- Closes the right side of a control cabinet with live parts inside, and carries the air filter. It must come off with a screwdriver.
- Places are (u, v) from the opening's middle, seen from outside, u to the rear.
- Opening: 340 × 170. Corner brackets with M4 threads at (±159, ±74) and stops along the long edges support the panel's back, 3 mm behind the frame's face. The panel shall not stand out of the frame.
- Filter bracket outside: two M4 screws at (−68, −3) and (−32, −3). Filter and valve weigh about 0.4 kg, 30.5 mm out from the panel.
- Air fitting, 15 across, through a rubber grommet for a 20 mm hole in 2 mm sheet: (−12, 36).
- Steel earth stud M4 inside, at (−30, −65).
- 120 a year.

This is a flat cover with a few holes, so it is laser cut from 2 mm DC01 sheet and needs no bend. The grommet is made for 2 mm, and at that thickness the outer face lies 1 mm below the frame's.

Steel lets the steel earth stud be welded straight to the back, with no screw head outside. The sheet is powder coated after that, with the stud masked down to its flange: the coat insulates, and on the stud it would clog the thread and could leave the panel without its earth.

The panel is 339.2 × 169.2, which leaves 0.4 mm all round in the opening. The coat takes some of that, and the panel still drops in by hand. Four 4.5 mm holes near the corners meet the brackets' threads; the stops behind the long edges do the rest, so no more screws are needed.

The filter's weight hardly loads the sheet: 0.4 × 9.81 × 30.5 = 120 N mm. Its bracket gets two 4.5 mm holes, 36 apart, and no stiffening. The air line passes a 20 mm hole above them.

CAD program (build123d, mm):

```python
"""Right panel."""

from build123d import *

X, Y, Z = Vector(1, 0, 0), Vector(0, 1, 0), Vector(0, 0, 1)
HIGH = (Align.CENTER, Align.CENTER, Align.MAX)
BOTH = (-1, 1)
CLEAR = {3: 3.4, 4: 4.5, 5: 5.5, 6: 6.6, 8: 9}  # ISO 273, medium
FRAME_H = 230
FRAME_D = 400
PROFILE = 30
FOOT_H = 19
FLOOR_T = 6
FLOOR_Z = FOOT_H + FLOOR_T
MID_Z = FLOOR_Z + FRAME_H / 2
OPEN_D = FRAME_D - 2 * PROFILE
OPEN_H = FRAME_H - 2 * PROFILE
PANEL_T = 2
PANEL_GAP = 0.4
PANEL_SCREW_IN = 11
VENT_SLOT, VENT_PITCH, VENTS = (40, 4), 10, 9
FILTER_Z = 176
REGULATOR_BODY = 40
REGULATOR_HALF = 24
FILTER_Y = 150
FILTER_SCREW = 18
FILTER_SCREW_DOWN = 63
GROMMET_HOLE = 20
OUTLET_ELBOW_H = 18
GROMMET_Y = FILTER_Y + REGULATOR_BODY / 2 + OUTLET_ELBOW_H


def at(point, axis=Z, x=None):
    """A place whose own z lies along axis."""
    return Location(Plane(origin=point, x_dir=x or (Y if abs(Vector(axis).X) > 0.9 else X), z_dir=axis))


def level(points, z, axis=Z, x=None):
    """Places at the points (x, y), all at one height."""
    return [at((u, v, z), axis, x) for u, v in points]


def drilled(places, d, depth):
    with Locations(*places):
        Cylinder(d / 2, depth, align=HIGH, mode=Mode.SUBTRACT)


def panel_screws(opening):
    return [(i * (opening / 2 - PANEL_SCREW_IN), j * (OPEN_H / 2 - PANEL_SCREW_IN)) for j in BOTH for i in BOTH]


def panel_blank(opening, vents=()):
    """A panel for an opening of the frame, seen from outside, with its screw holes and vent slots."""
    with BuildSketch(mode=Mode.PRIVATE) as blank:
        RectangleRounded(opening - 2 * PANEL_GAP, OPEN_H - 2 * PANEL_GAP, 1)
        with Locations(*panel_screws(opening)):
            Circle(CLEAR[4] / 2, mode=Mode.SUBTRACT)
        for field in vents:
            with Locations(field), GridLocations(VENT_PITCH, 0, VENTS, 1):
                SlotOverall(*VENT_SLOT, rotation=90, mode=Mode.SUBTRACT)
    return blank.sketch


def on_right(y, z):
    """Where a place lies on the right panel, seen from outside."""
    return y - FRAME_D / 2, z - MID_Z


FILTER_SCREWS = [on_right(FILTER_Y + s * FILTER_SCREW, FILTER_Z + REGULATOR_HALF - FILTER_SCREW_DOWN) for s in BOTH]

with BuildPart() as panel:
    extrude(panel_blank(OPEN_D), amount=-PANEL_T)
    drilled(level([on_right(GROMMET_Y, FILTER_Z)], 0), GROMMET_HOLE, PANEL_T)
    drilled(level(FILTER_SCREWS, 0), CLEAR[4], PANEL_T)

result = panel.part
```
